This is the rearmost cross member of a tracked mower; it carries the rear edge of the control box and takes the push when the machine backs into a tree. Measured from the machine's centreline, two 50 mm square frame arms meet its front face at 300 mm to each side, flush with it above and below. The box stands on its top face, held by an M6 screw 352 mm to each side, and an exhaust hanger takes two M6 screws from below, 40 and 100 mm to the right; all four screws lie on the member's long centreline. It must stay within the box's width of 752 mm. The worst push is 5 kN midway between the arms. It works outdoors in wet grass, and 300 are needed a year.

The arms are 50 mm square, so a 50 × 50 × 3 tube in S235 meets them flush and can be welded all round. Pushed at mid-span, it sees 5000 N × 600 mm / 4 = 750 N m. With a section modulus of about 7800 mm³ that is 96 MPa, against a yield of 235.

It is sawn to 744 mm, which leaves 20 mm of tube beyond each box screw and stays inside the box's width.

A 3 mm wall holds only three turns of an M6 thread. The four holes are therefore 9 mm, for rivet nuts: two in the top wall and two in the bottom. They sit on the middle of those walls, near the neutral axis for a push from behind, so they cost little strength. All are drilled in one jig, and the tube is powder coated with the frame.

The part in CadQuery (millimetres):

```python
"""Bumper. The origin is at the tube's middle, on the machine's centreline; as built, +y points to the machine's right, +x to its rear and z up.

In the tables of screws, x is the machine's left and y its rear.
"""

import cadquery as cq

SIDES = {"left": 1, "right": -1}
TUBE, TUBE_WALL, TUBE_R = 50, 3, 6
REAR_Y = 450
BUMPER_Y = 675
BUMPER_HALF = 372
RIVET_NUT_D = 9
TAIL_X = -70
HANGER_SCREWS = 60
BOX_SCREWS = [(x, y) for x in (-352, 352) for y in (REAR_Y, BUMPER_Y)]


def disc(d, z0, z1, at=((0, 0),)):
    return cq.Workplane("XY", origin=(0, 0, z0)).pushPoints(at).circle(d / 2).extrude(z1 - z0)


def tube(length, width=TUBE):
    """A hollow section along y, about its middle."""
    outer = cq.Workplane("XY").box(width, length, TUBE).edges("|Y").fillet(TUBE_R)
    inner = (
        cq.Workplane("XY")
        .box(width - 2 * TUBE_WALL, length, TUBE - 2 * TUBE_WALL)
        .edges("|Y")
        .fillet(TUBE_R - TUBE_WALL)
    )
    return outer.cut(inner)


HANGER_SPOTS = [(TAIL_X + s * HANGER_SCREWS / 2, y) for y in (REAR_Y, BUMPER_Y) for s in SIDES.values()]
half = BUMPER_HALF

bearer = (
    tube(2 * half)
    .cut(disc(RIVET_NUT_D, 0, TUBE, [(0, x) for x, y in BOX_SCREWS if y == REAR_Y]))
    .cut(disc(RIVET_NUT_D, -TUBE, 0, [(0, -x) for x, y in HANGER_SPOTS if y == REAR_Y]))
)

result = bearer
```
